On the deck of a research robot stands a low electronics box, open at the top. It needs a cover that also serves as a small control panel.

- The box measures 410 × 254 mm outside. Along its long sides, lips 26 mm wide fold inward, with four M5 nuts at (±150, ±111) mm from the centre. Its end walls are 3 mm thick.
- On top go an emergency stop and a pilot lamp, both for standard 22 mm panel holes.
- A computer case, 170 × 110 mm, also goes on top. It is held by two M5 screws 184 mm apart, and four 4 mm leads run from it into the box.
- People strike the stop in a hurry and lean on the edges.
- Dry hall; one a year.

A flat sheet is enough, since the box's lips and end walls carry it all round. I take 5052 aluminium, 3.04 mm thick, laser-cut to the box's outline with 5 mm corner radii. It needs no paint.

The stop takes the blows, so it sits in a corner, its centre 29 mm from a lip and 24 mm from an end wall. There the sheet hardly bends. The lamp goes to the other end, and the computer's case lies between them.

The leads pass through a 20 mm hole right under the case, which hides and covers it. The sharp edges that the laser leaves would chafe the leads as the robot moves, so this hole is chamfered 0.4 mm above and below, like the outer edges. Two 6.4 mm holes take pressed-in nuts for the case's screws, as 3 mm of aluminium is thin for threads that are undone often.

Four 5.5 mm holes match the lips' nuts. The outer edges are chamfered 0.4 mm above and below, because hands rest there.

The part in CadQuery (millimetres):

```python
"""Turret lid."""

import math
import cadquery as cq

EDGE_BREAK = 0.4  # chamfer on the cut edges that a hand or a lead meets, where a piece is too large to tumble
BUTTON_HOLE = 22.5
CLINCH_HOLE = 6.4
UNITS = {"Sonar controller": (110, 170, 26)}
TAB = 14
TURRET_L = 410
TURRET_W = 254
TURRET_T = 3.04
TURRET_SCREWS = [(x, y) for x in (-150, 150) for y in (-111, 111)]
LID_LAYOUT, LID_STOP, LID_LAMP, LID_HOLE = [("Sonar controller", -80, 15, 90)], (-178, -72), (150, -60), 20


def unit_screws(layout):
    points = []
    for name, x, y, angle in layout:
        r = (UNITS[name][1] + TAB) / 2
        a = math.radians(angle)
        points += [(x - s * r * math.sin(a), y + s * r * math.cos(a)) for s in (-1, 1)]
    return points


lid = (
    cq.Workplane("XY")
    .rect(TURRET_L, TURRET_W)
    .extrude(TURRET_T)
    .edges("|Z")
    .fillet(5)
    .faces(">Z")
    .workplane(origin=(0, 0, 0))
    .pushPoints([LID_LAYOUT[0][1:3]])
    .hole(LID_HOLE)
    .faces("|Z")
    .edges()
    .chamfer(EDGE_BREAK)  # the outline, and the hole that the leads pass
)

lid = (
    lid.faces(">Z")
    .workplane(origin=(0, 0, 0), tag="top")
    .pushPoints(TURRET_SCREWS)
    .hole(5.5)
    .workplaneFromTagged("top")
    .pushPoints([LID_STOP, LID_LAMP])
    .hole(BUTTON_HOLE)
    .workplaneFromTagged("top")
    .pushPoints(unit_screws(LID_LAYOUT))
    .hole(CLINCH_HOLE)
) if False else (
    lid.faces(">Z").workplane(origin=(0, 0, 0)).pushPoints(TURRET_SCREWS).hole(5.5)
    .faces(">Z").workplane(origin=(0, 0, 0)).pushPoints([LID_STOP, LID_LAMP]).hole(BUTTON_HOLE)
    .faces(">Z").workplane(origin=(0, 0, 0)).pushPoints(unit_screws(LID_LAYOUT)).hole(CLINCH_HOLE)
)

result = lid
```
